Lower hull of a flooding pool robot; 20,000 a year. Datum: pool floor under the machine's middle; x across, y fore and aft, z up, in mm.

- Rollers: axes at y ±157, z 46, radius 46.4.
- Deck: sits at z 100, x ±162, its ends bowing out to y ±180. Each end has an opening, x ±108 at the foot and ±93 at z 138, that this part fills flush.
- Side plates: inner faces at x ±169.5, with 4.2 mm screws at (y, z) = (±85, 84) and (±50, 44).
- Sealed motor box: lowered from above; four feet at (±108, ±23), z 55, screwed from below. A 34 mm nose leaves each side at y 0, z 80.
- Two filter baskets, about 244 × 44 at the foot: sleeves about 180 × 25 inside slip over the inlets at y ±78.5.
- Rubber drain flaps under the floor: slots 168 × 15 at y ±27, five 4 mm plugs 38 apart at y ±13.
- Scrapers: seven 4 mm plugs 42 apart at y ±46.
- Lifted out full of water, the machine weighs 160 N. Chlorinated water.

Everything else hangs on this piece, so one ABS moulding holds all the positions. Walls are 3 mm with 1° draft.

The tub is 324 × 216 mm and its floor lies at z 16. At axle height this leaves about 3.5 mm to the rollers. Shelves at the waist reach over the rollers, with their undersides at z 97.

Each side has a U slot 35.5 mm wide, open at the top, so the motor box goes straight down with both noses in place. Four hollow towers carry its feet and take the screws from below.

The inlets are risers 12 mm high, and sloping ribs steer the baskets onto them. Each drain slot is split into ten bays by 2 mm bars, which keep the flap from being sucked in.

Screw bosses on the sides reach out to the plates; two slides in the mould form them. Low lips at the waist locate the deck, and a panel at each end fills its opening.

The model, in build123d:

```python
"""Chassis."""

import math
from build123d import *

WALL = 3  # chassis, deck, side plates
SHELL = 2.5  # towers under the motor box
DRAFT = 1  # walls, degrees
FINE = 0.6  # bosses, ribs and bores, degrees
GAP = 0.3  # between mouldings
PILOT = {2.9: 2.3, 3.5: 2.8, 4.2: 3.3}  # holes for thread-forming screws
CLEAR = {2.9: 3.4, 3.5: 4.2, 4.2: 4.9}
BOSS = {2.9: 6.5, 3.5: 7.5, 4.2: 8.5}
BODY_X = 162  # half width at the waist
WAIST_Z = 100  # deck meets chassis
BOW_Y = 340  # the bow's axis, behind the middle
NOSE_Y = 180
SHOULDER_R = 6
PANEL = [(108, WAIST_Z - 1, 0), (93, 138, 7)]  # black panel in the grey frame: x, z, radius
FLOOR_Z = 16
TUB_Y = 108
INLET_Y, INLET_L, INLET_W, RISER_H = 78.5, 180, 25, 12
DRAIN_Y = 23
GUIDE_X = 114
SCRAPER_Y = 46
SCRAPER_PLUGS = [42 * k for k in range(-3, 4)]
SLOT_L, SLOT_W, SLOT_Y = 168, 15, 4  # the slot that a flap shuts, from the flap's middle
DRAIN_BAYS, DRAIN_BAR = 10, 2  # bars keep a drain flap from being sucked in
PLUG_X, PLUG_Y, PLUG_D = (-76, -38, 0, 38, 76), -10, 4
SEAT_X = 172.5  # outer face of the side plate
WELL_D = 10
TUB_SCREWS = [(-85, 84), (-50, 44), (50, 44), (85, 84)]
DRIVE_Z = 80
BOX_Z = 55
POST_Y, FOOT_X = 23, 108
BOX_FEET = [(sx * FOOT_X, sy * POST_Y) for sx in (1, -1) for sy in (1, -1)]
NOSE_D = 34
BASKET_X = 125
BASKET_IN = -24.8
BASKET_H = 161
CUT = Mode.SUBTRACT


def lean(depth, angle=DRAFT):
    """What a drafted wall gives way over a depth."""
    return abs(depth) * math.tan(math.radians(angle))


def both(half, first=None, last=None):
    """The corners of a symmetric outline from those of its right half, and the ones on its middle line."""
    return [c for c in (first, *half, last) if c] + [(-x, y, r) for x, y, r in half[::-1]]


def oblong(x0, x1, y0, y1, r=0):
    return [(x0, y0, r), (x1, y0, r), (x1, y1, r), (x0, y1, r)]


def centred(length, width, r=0):
    return oblong(-length / 2, length / 2, -width / 2, width / 2, r)


def outline(corners, inset=0, z=0):
    """A closed wire through corners (x, y, radius), anticlockwise, moved inward by inset."""
    points, runs = [Vector(x, y, z) for x, y, _ in corners], []
    for k, (here, (_, _, r)) in enumerate(zip(points, corners)):
        come, go = (here - points[k - 1]).normalized(), (points[(k + 1) % len(points)] - here).normalized()
        turn = math.atan2(come.cross(go).Z, come.dot(go))
        inward = Vector(0, 0, 1).cross(come + go).normalized()
        here, side = here + inward * (inset / math.cos(turn / 2)), math.copysign(1, turn)
        r = r and max(r - side * inset, 0.4)
        reach = r * math.tan(abs(turn) / 2)
        runs.append((here - come * reach, here + inward * (side * r * (1 / math.cos(turn / 2) - 1)), here + go * reach))
    edges = []
    for k, (start, crown, end) in enumerate(runs):
        if (end - start).length > 1e-6:
            edges.append(Edge.make_three_point_arc(start, crown, end))
        edges.append(Edge.make_line(end, runs[(k + 1) % len(runs)][0]))
    return Wire(edges)


def layered(*levels):
    """A solid through outlines (corners, z, inset), straight from each to the next."""
    rims = [outline(corners, inset, z) for corners, z, inset in levels]
    faces = [Face(rims[0]), Face(rims[-1])]
    for low, high in zip(rims, rims[1:]):
        for a, b in zip(low.edges(), high.edges()):
            flat = a.geom_type == GeomType.LINE and (a % 0).cross(b % 0).length < 1e-9
            faces.append(Face(Wire.make_polygon([a @ 0, a @ 1, b @ 1, b @ 0])) if flat else Shell.make_loft([Wire([a]), Wire([b])], ruled=True).face())
    return Solid(Shell(faces))


def drafted(corners, start, end, inset=0, angle=DRAFT):
    """An outline drawn from start to end along z; it narrows on the way, or widens if the angle is negative."""
    return layered((corners, start, inset), (corners, end, inset + lean(end - start, angle)))


def peg(d, tip, root, angle=FINE):
    """A boss, or the core pin of a hole: d at its tip, wider at its root."""
    way = Plane((0, 0, tip), z_dir=(0, 0, root - tip), x_dir=(1, 0, 0))
    return Solid.make_cone(d / 2, d / 2 + lean(root - tip, angle), abs(root - tip), way)


def pilot(screw, mouth, tip):
    """The cored hole for a thread-forming screw; it narrows from its mouth."""
    return peg(PILOT[screw] - 2 * lean(tip - mouth, FINE), tip, mouth)


def rod(d, start, end):
    return Solid.make_cylinder(d / 2, abs(end - start), Plane.XY.offset(min(start, end)))


def across(corners, y0, y1, inset=0):
    """A front view's outline (x, z, radius), drawn along y."""
    return Solid.extrude(Plane.XZ.offset(-y0) * Face(outline(corners, inset)), (0, y1 - y0, 0))


def bowed(corners, inset=0):
    """A side view's outline (y, z, radius) swung about the bow's axis; it faces the front."""
    section = Plane((0, 0, 0), x_dir=(0, -1, 0), z_dir=(-1, 0, 0)) * Face(outline(corners, inset))
    axis = Axis((0, BOW_Y, 0), (0, 0, 1))
    return Solid.revolve(section.rotate(axis, -35), 70, axis)


ENDS = (Rot(Z=0), Rot(Z=180))  # front and rear; right and left
SIDES = [end * Plane.YZ.location for end in ENDS]  # on these, x runs along the crawler, y up and z outward


def on_sides(spots, x=0):
    return [side * Pos(u, v, x) for side in SIDES for u, v in spots]


def footprint(inset, z):
    """The body's outline at the waist."""
    with BuildSketch(Plane.XY.offset(z)) as plan:
        Rectangle(2 * (BODY_X - inset), 500)
        for side in (1, -1):
            with Locations((0, side * BOW_Y)):
                Circle(BOW_Y + NOSE_Y - inset, mode=Mode.INTERSECT)
        fillet(plan.vertices(), max(SHOULDER_R - inset, 1))
    return plan.sketch


TUB = centred(2 * BODY_X, 2 * TUB_Y, 8)
PLATE_X = SEAT_X - WALL


def shaft_slot():
    """The U in the chassis' side through which the motor box's nose is lowered; a collar on the side plate shuts it."""
    width, flare = NOSE_D + 1.5, lean(WAIST_Z + 10 - DRIVE_Z, 3)
    return both([(width / 2, DRIVE_Z - width / 2, width / 2 - 1), (width / 2 + flare, WAIST_Z + 10, 0)])


def flap_holes(z0, z1, bays=1):
    """The slot that a flap shuts and the holes for its plugs."""
    step = (SLOT_L + DRAIN_BAR) / bays
    slots = [Pos((k - (bays - 1) / 2) * step, SLOT_Y) * drafted(centred(step - DRAIN_BAR, SLOT_W, 3), z0, z1) for k in range(bays)]
    return Compound([*slots, *(Pos(x, PLUG_Y) * rod(PLUG_D, z0, z1) for x in PLUG_X)])


def inlet_bore():
    return drafted(centred(INLET_L, INLET_W, 4), FLOOR_Z, FLOOR_Z + WALL + RISER_H, 2.2)


def tub_room():
    return drafted(TUB, WAIST_Z, FLOOR_Z + WALL, WALL)


def foot_well():
    return peg(WELL_D, BOX_Z - WALL, FLOOR_Z)


def basket_guide():
    """A sloping rib; x points away from the basket."""
    return across([(0, 0, 0), (12, 0, 0), (11.5, 34, 0), (10, 34, 0), (0.3, 14, 0)], -2, 2) & drafted(centred(40, 2.4), 0, 36, angle=FINE)


floor, inlet, off = FLOOR_Z + WALL, centred(INLET_L, INLET_W, 4), 0.8 - lean(BASKET_H)
with BuildPart() as chassis:
    add(drafted(TUB, WAIST_Z, FLOOR_Z))
    extrude(footprint(0, WAIST_Z), amount=-WALL)  # shelves over the rollers
    with Locations(on_sides(TUB_SCREWS)):
        add(peg(BOSS[4.2], PLATE_X, BODY_X - 2))
    add(tub_room(), mode=CUT)
    with BuildPart():  # lips that locate the deck
        extrude(footprint(WALL + GAP, WAIST_Z), amount=3)
        extrude(footprint(WALL + GAP + 2, WAIST_Z), amount=3, mode=CUT)
        Box(400, 2 * TUB_Y + 4, 400, mode=CUT)
        Box(2 * PANEL[0][0] + 6, 400, 400, mode=CUT)
    with BuildPart(*ENDS):  # black panels, front and rear
        add(bowed([(NOSE_Y - 3.6, WAIST_Z, 0), (NOSE_Y, WAIST_Z, 0), (NOSE_Y - 0.7, 140, 0), (NOSE_Y - 3.1, 140, 0)]))
        add(across(both(PANEL), -200, 0), mode=Mode.INTERSECT)
    with Locations(ENDS):
        with Locations((0, INLET_Y)):
            add(layered((inlet, floor, 0), (inlet, floor + RISER_H - 1.5, lean(RISER_H)), (inlet, floor + RISER_H, 1.5)))
            add(inlet_bore(), mode=CUT)
        with Locations((0, DRAIN_Y)):
            add(flap_holes(FLOOR_Z, floor, DRAIN_BAYS), mode=CUT)
        with Locations([(x, SCRAPER_Y) for x in SCRAPER_PLUGS]):
            add(rod(PLUG_D, FLOOR_Z, floor), mode=CUT)
        with Locations([Pos(0, INLET_Y, floor) * end * Pos(BASKET_X + off) for end in ENDS]):
            add(basket_guide())
        with Locations([Pos(side * GUIDE_X, INLET_Y + BASKET_IN - off, floor) * Rot(Z=-90) for side in (1, -1)]):
            add(basket_guide())
    with Locations(BOX_FEET):  # towers under the motor box
        add(peg(WELL_D + 2 * SHELL, BOX_Z, floor))
        add(foot_well(), mode=CUT)
        add(rod(CLEAR[4.2], BOX_Z - WALL, BOX_Z), mode=CUT)
    with Locations(SIDES):
        add(drafted(shaft_slot(), BODY_X - 5, BODY_X + 1, angle=0), mode=CUT)
    with Locations(on_sides(TUB_SCREWS)):
        add(pilot(4.2, PLATE_X, BODY_X - 6), mode=CUT)

result = chassis.part
```
